- This part joins the side wall of an instrument's hood to the back of its front frame. There is one on the left and one on the right, 600 a year in all.
- Datum: the corner where the wall's inner face meets the frame's back face, at the height of the middle screw.
- Wall: 1 mm steel, painted after joining, with no fastener visible outside.
- Frame: 6 mm aluminium with three M4 threads, 15 mm from the wall, at heights -230, 0 and +230. It must come off again.
- The doorway's edge is 29 mm from the wall; nothing may show in it.
- On one side, cable tie mounts 19 mm square are stuck on along the wall.
- Load: a hand pulling the front with 30 N. Indoors, wiped with ethanol.

The wall is too thin for screws, and its outside must stay clean, so I spot weld an angle inside it and screw the frame to that. It is 1.5 mm DC01 steel, laser cut, bent once and coated with the hood.

The leg behind the frame is 20.5 mm wide. It takes the screw line at 15 mm and stays 8.5 mm short of the doorway's edge. The leg on the wall is 22 mm, enough for the weld spots and a 19 mm tie mount. At 520 mm long, the angle runs 30 mm past the end screws and stiffens the sheet between them.

The holes are 5 mm for M4, so the frame can be shifted half a millimetre before tightening. They lie symmetrically about the middle, and one part turned over serves both sides.

The part in build123d (millimetres):

```python
"""Cleat."""

from build123d import *

HALF = 430
SKIN = 1.5
HOOD_T = 1
FRAME_SCREWS = [(s * 414, z) for s in (-1, 1) for z in (240, 470, 700)] + [(x, 774) for x in (-300, 0, 300)]
UP = (0, 0, 1)
RIGHT = (1, 0, 0)
FRONT = (0, -1, 0)
BACK = (0, 1, 0)
CUT = Mode.SUBTRACT


def facing(point, way, x_dir=None):
    return Plane(origin=point, x_dir=x_dir, z_dir=way).location


def drill(points, out, d, depth, mode=CUT):
    with Locations(*[facing(p, out) for p in points]):
        Cylinder(d / 2, depth, align=(Align.CENTER, Align.CENTER, Align.MAX), mode=mode)


def layer(sketch, axis, a, b, mode=Mode.ADD):
    """Extrudes a sketch from a to b along x (drawn in y, z), y (drawn in x, z) or z."""
    plane, way = {"x": (Plane.YZ.offset(a), RIGHT), "y": (Plane.XZ.offset(-a), BACK), "z": (Plane.XY.offset(a), UP)}[axis]
    extrude(plane * sketch, b - a, dir=way, mode=mode)


def fold(path, t, axis, a, b, radii=None):
    """Bent sheet: the metal lies left of a right-angled path; inside radii are one thickness unless given."""
    points = [Vector(p) for p in path]
    ways = [(q - p).normalized() for p, q in zip(points, points[1:])]
    normals = [Vector()] + [Vector(-w.Y, w.X) * t for w in ways] + [Vector()]
    other = [p + m + n for p, m, n in zip(points, normals, normals[1:])]
    bends = [(r, u.cross(v).Z > 0) for r, u, v in zip(radii or [t] * len(ways), ways, ways[1:])]
    with BuildSketch() as section:
        Polygon(*points, *other[::-1], align=None)
        for corners, outside in ((points, True), (other, False)):
            for corner, (r, left) in zip(corners[1:], bends):
                fillet(section.vertices().sort_by_distance(corner)[0], r + t * (left == outside))
    layer(section.sketch, axis, a, b)


with BuildPart() as p:
    fold([(-20.5, 0), (0, 0), (0, 22)], SKIN, "z", -260, 260)
    drill([(x + HOOD_T - HALF, 0, z - FRAME_SCREWS[4][1]) for x, z in FRAME_SCREWS[3:6]], FRONT, 5, SKIN)

result = p.part
```
